- A red accent that fills the lower left front corner of an outdoor robot, between lamp, grille and body.
- Datum: robot's centre on the ground; x forward, y left, z up, mm.
- Behind: a sheet wall, front face at x 677 at z 452, leaning 4.6° forward. It meets a shelf at z 450 with a 2 mm inside radius.
- Above: lamp surround, joint at z 532.
- Inboard: grille, joint line from (y, z) 225, 532 to 181, 496; then a sheet panel, from there down to 226, 451. The panel's front reaches x 755.
- Outboard: body side at y 269.
- Two 4.2 mm tapping screws come through the wall from behind at (y, z) 240, 472 and 222, 508, and enter 11 mm.
- Rain, light knocks. 100 a year.

With several slanting planes meeting at a point and only 100 a year, a mould is out of the question and folded sheet would need welded seams where the facets meet. I print it in PA12 powder, face up, and paint it.

The front has two main facets that meet in a crease at y 225. They run from the body side to a tip at x 757, just ahead of the panel, so the panel's edge is covered. Joints to lamp and grille are set back 0.3 mm, half of a 0.6 mm gap that allows for print and paint. The outer edge is rounded to 2 mm.

Behind the faces the piece is hollow with 3 mm walls and open to the rear, which lets the powder out. Two solid 11 mm bosses run back to the wall, with 3.4 mm pilot holes 13 mm deep for the screws. A small bevel along the foot clears the bend between wall and shelf.

CAD program (OpenSCAD, mm):

```openscad
// Red corner left.

$fn = 96;

SHEET = 1.9;
RIM = 448;
FRONT_X = 677;  // bulkhead behind the grille
FRONT_LEAN = 4.6;
SHELL_BOTTOM = 452;
TRIM_WALL = 3;
TRIM_GAP = 0.6;
TRIM_PILOT = 3.4;
TRIM_BOSS = 11;
TRIM_WAIST = [225, 532];
TRIM_POINT = [181, 496];
LAMP_FACE = [[702, 269, 610], [753, 179, 606], [699.5, 269, 532]];
RED_FACE = [[702, 271, 528], [694, 271, 451], [740, 225, 522]];
RED_R = 2;
RED_TIP = 757;
RED_SCREWS = [[240, 472], [222, 508]];
GRILLE_X = 750;
X = [1, 0, 0];
Y = [0, 1, 0];
Z = [0, 0, 1];
eps = 0.1;

// A plane is [origin, unit normal].
function plane(origin, normal) = [origin, normal / norm(normal)];

function shifted(p, distance) = [p[0] + p[1] * distance, p[1]];

// Where the line through point along way meets the plane.
function onto(p, point, way) =
    point + way * (((p[0] - point) * p[1]) / (way * p[1]));

// The plane through three points, looking toward out.
function through(points, out) =
    let (normal = cross(points[1] - points[0], points[2] - points[0]))
    plane(points[0], normal * out > 0 ? normal : -normal);

// The plane along x through two (y, z) corners, set back by half a joint's gap.
function slant(a, b, out, gap = TRIM_GAP / 2) =
    shifted(through([[GRILLE_X, a[0], a[1]],
                     [GRILLE_X, b[0], b[1]],
                     [FRONT_X, a[0], a[1]]], out), -gap);

BULKHEAD = plane([FRONT_X, 0, SHELL_BOTTOM], [1, 0, -tan(FRONT_LEAN)]);  // its front face

face = through(RED_FACE, X);
bottom = RIM + SHEET + 1;
crease = [for (z = [bottom, TRIM_WAIST[1]]) onto(face, [0, TRIM_WAIST[0], z], X)];
tip = [RED_TIP, TRIM_POINT[0], TRIM_POINT[1]];
planes = [
    face,
    through([crease[0], crease[1], tip], X),
    plane(RED_FACE[0], Y),
    plane([0, 0, bottom], -Z),
    plane([0, 0, TRIM_WAIST[1] - TRIM_GAP / 2], Z),
    slant(TRIM_WAIST, TRIM_POINT, Z),
    slant(TRIM_POINT, [TRIM_WAIST[0] + 1, bottom], -Z),
    through([RED_FACE[0], RED_FACE[2],
             onto(through(LAMP_FACE, X), [0, TRIM_WAIST[0], TRIM_WAIST[1]], X)], Z)
];

// Children stand on the bulkhead, their z pointing ahead.
module on_bulkhead(y, z, ahead = 0) {
    translate(onto(BULKHEAD, [0, y, z], X))
        rotate([0, FRONT_LEAN, 0])
            rotate([90, 0, 90])
                translate([0, 0, ahead])
                    children();
}

// Everything on the outer side of a plane.
module beyond(p, size = 2000) {
    n = p[1];
    translate(p[0])
        rotate([0, acos(n[2]), atan2(n[1], n[0])])
            translate([-size / 2, -size / 2, 0])
                cube(size);
}

// What lies ahead of the bulkhead and behind all the planes, less a wall.
module faceted(wall = 0, back = 0) {
    difference() {
        on_bulkhead(0, RIM - 50, -back) cube([300, 300, 120 + back]);
        for (p = planes) beyond(shifted(p, -wall));
    }
}

module screw_bosses(places, length) {
    for (p = places)
        on_bulkhead(p[0], p[1], -2 * eps) cylinder(d = TRIM_BOSS, h = length + 2 * eps);
}

module pilot_holes(places) {
    for (p = places)
        on_bulkhead(p[0], p[1], -eps) cylinder(d = TRIM_PILOT, h = 13 + eps);
}

// Rounds the upright edge between the face and the outer side.
module edge_rounding(r, steps = 16) {
    turn = acos(face[1] * Y);
    set_back = r * tan(turn / 2);
    edge = RED_FACE[0] - RED_FACE[1];
    translate(RED_FACE[1])
        rotate([0, atan2(edge[0], edge[2]), 0])
            translate([-set_back, -r, -10])
                linear_extrude(height = norm(edge) + 20)
                    polygon(concat(
                        [for (i = [0:steps]) r * [sin(turn * i / steps), cos(turn * i / steps)]],
                        [2 * r * [sin(turn), cos(turn)], 2 * [set_back, r], [0, 2 * r]]
                    ));
}

module red_corner_left() {
    difference() {
        faceted();
        edge_rounding(RED_R);
        difference() {
            faceted(TRIM_WALL, eps);
            screw_bosses(RED_SCREWS, 100);
        }
        pilot_holes(RED_SCREWS);
        // clears the bulkhead's bend
        translate([0, 300, 0])
            rotate([90, 0, 0])
                linear_extrude(height = 300)
                    polygon([[FRONT_X - 1, bottom - 1],
                             [FRONT_X + 3, bottom - 1],
                             [FRONT_X - 1, bottom + 3]]);
    }
}

red_corner_left();
```
